Eight motor drives must stand in a row across the rear bay of a rover's case, and lose their heat without fans. Please design what they stand on; we build two rovers a year.

The datum is the middle of the drives' base plane. The case's side walls are 606 apart inside. Each has two M3 clearance holes, 35 in front of and behind the middle, 17 below the base plane.

The drives weigh 110 g each and have feet 56 wide and 80 deep. They stand at 36, 108, 180 and 252 either side of the middle. Each is held by two M3 screws. Seen from above, from the front or from behind alike, one is 22 to the left of the drive's own middle and 35 nearer to you, the other 22 to the right and 35 farther away.

Cables run from 66 below the base plane, and 140 is free from front to back. Bumps reach 4 g. The air is dry, up to 25 °C outside the case.

The heat has to spread sideways and into the walls, so the shelf is one sheet of 5052-H32 that touches both. It is cut flat, folded down at each end, then drilled and tapped.

A thickness of 3 mm helps the heat along, and gives an M3 screw six turns of thread, so no nuts are needed under the drives. The end legs are 28 deep. They lie flat on the walls and carry the wall screws' threads, 17 below the top.

The shelf is 110 deep, 15 more than the feet at front and back, and well inside the free 140.

Drives and sheet weigh 1.5 kg. At 4 g that is 59 N over a 606 span; with hinged ends the bending is 59 × 606 / 8 = 4500 N mm, or 27 MPa in the 110 × 3 section. The flat can sag about 2.5 mm at rest, which the cables' distance allows.

CAD program (OpenSCAD, mm):

```openscad
// Drive shelf. Drawn upside down: the drives stand on z = 0.

$fn = 96;
eps = 0.01;

function both(values) = [for (s = [-1, 1], v = values) s * v];

CASE_W = 610;
SKIN = 2;
SHELF_Z = 590;
SHELF_W = 110;
SHELF_LEG = 28;
SHELF_SCREW_Z = 573;
SHELF_SCREWS = both([35]);
SERVO_X = both([36, 108, 180, 252]);
SERVO_HOLES = [[-22, -35], [22, 35]];
INNER_W = CASE_W - 2 * SKIN;
SHELF_T = 3;  // spreads the drives' heat
SERVO_SCREWS = [for (x = SERVO_X, p = SERVO_HOLES) [x + p[0], p[1]]];
SCREW_D = 3;

// A rectangle that stands on v = 0, its two lower corners rounded.
module trough(width, height, r) {
    hull() {
        for (s = [-1, 1])
            translate([s * (width / 2 - r), r]) circle(r);
        translate([-width / 2, r]) square([width, height - r]);
    }
}

// The section of a bent channel: its back lies on v = 0, its legs rise.
module channel(width, leg, t, r) {
    difference() {
        trough(width, leg, r + t);
        translate([0, t]) trough(width - 2 * t, leg - t + eps, r);
    }
}

// A hole through a sheet that lies on z = 0.
module drill(d, t) {
    translate([0, 0, -eps]) cylinder(d = d, h = t + 2 * eps);
}

difference() {
    rotate([90, 0, 0])
        linear_extrude(SHELF_W, center = true)
            channel(INNER_W, SHELF_LEG, SHELF_T, SHELF_T);

    for (p = SERVO_SCREWS)
        translate([p[0], -p[1], 0]) drill(SCREW_D, SHELF_T);

    for (x = [INNER_W / 2 - SHELF_T, -INNER_W / 2], y = SHELF_SCREWS)
        translate([x, y, SHELF_Z - SHELF_SCREW_Z])
            rotate([0, 90, 0]) drill(SCREW_D, SHELF_T);
}
```
